Under vacuum the mouth of a drying chamber would be pressed out of square; a frame round its outside, made of two pieces that meet at top and bottom and are welded to each other there, has to prevent that at up to 200 °C. The shell is 306 x 281 mm outside with corners of 15 mm radius, and has a wider flange, 334 x 309 mm, at its front; from behind, two ribs on each of the four walls, 60 mm either side of the wall's middle and 30 mm high, end against the frame and bring half the load on their strip of wall, up to 105 × 302 × 0.101 / 2 = 1,600 N each, inward. On its front each piece carries a locating post with a 6 mm spigot, 15 mm from the upright mid-plane and 166.5 mm from the level one, on top for one piece and diagonally opposite for the other; 50 mm of insulation surrounds the chamber, and 800 pieces are needed a year.

Each side of the frame is a beam with two loads of 1.6 kN, held at the corners. The corners see 1,600 × 93 × 213 / 306 = 104 N m. A band 35 mm high and 6 mm thick, standing on edge, bears that with 104,000 / (6 × 35² / 6) = 85 MPa. At 35 mm it also covers the whole end of each 30 mm rib, and stays within the insulation.

I choose 304, as the frame never meets the vapours inside. It is laser-cut flat and welded on; nothing has to be folded.

The frame is split upright into two C-shaped pieces. A closed ring couldn't pass the flange, and would need play to slide on from behind; the halves close in from the sides, and need play only over roof and floor. An opening 281 mm high, just like the shell, would leave them none, and wouldn't go over a shell that comes out a little higher. So the opening is 282 mm high, which gives 0.5 mm each at roof and floor; the welds bridge that. The band keeps 34.5 mm there, and bears 104,000 / (6 × 34.5² / 6) = 87 MPa.

Each half has one hole of 6.3 mm for the post's spigot. Turned by 180°, the same piece is the other half, and its hole comes to the diagonally opposite place.

The part in OpenSCAD (millimetres):

```openscad
// Chamber hoop. Half of the frame that keeps the mouth square under vacuum.

$fn = 192;

CHAMBER_W = 300;
CHAMBER_H = 275;
CHAMBER_T = 3;
CHAMBER_R = 12;
RIB_T = 6;
STAY_PIN = 6;
STAY_XY = [15, 166.5];  // from the chamber's axis
STAY_SLOT = [10, STAY_PIN + 0.3];  // only the second value is used here, as the diameter of the hole for the post's spigot
HOOP_H = 35;
HOOP_PLAY = 0.5;  // at roof and floor each, so that the halves close over a shell that comes out a little higher
eps = 0.01;

module rounded_rectangle(w, h, r) {
    offset(r = r)
        square([w - 2 * r, h - 2 * r], center = true);
}

// The chamber's opening grown by outer, less the same grown by inner and, at roof and floor, by the play.
module mouth_band(outer, inner) {
    difference() {
        rounded_rectangle(CHAMBER_W + 2 * outer, CHAMBER_H + 2 * outer, CHAMBER_R + outer);
        rounded_rectangle(CHAMBER_W + 2 * inner, CHAMBER_H + 2 * (inner + HOOP_PLAY), CHAMBER_R + inner);
    }
}

module hoop() {
    difference() {
        linear_extrude(height = RIB_T)
            intersection() {
                mouth_band(CHAMBER_T + HOOP_H, CHAMBER_T);
                translate([0, -CHAMBER_H])
                    square([CHAMBER_W, 2 * CHAMBER_H]);
            }
        translate([STAY_XY[0], STAY_XY[1], -eps])
            cylinder(h = RIB_T + 2 * eps, d = STAY_SLOT[1]);
    }
}

hoop();
```
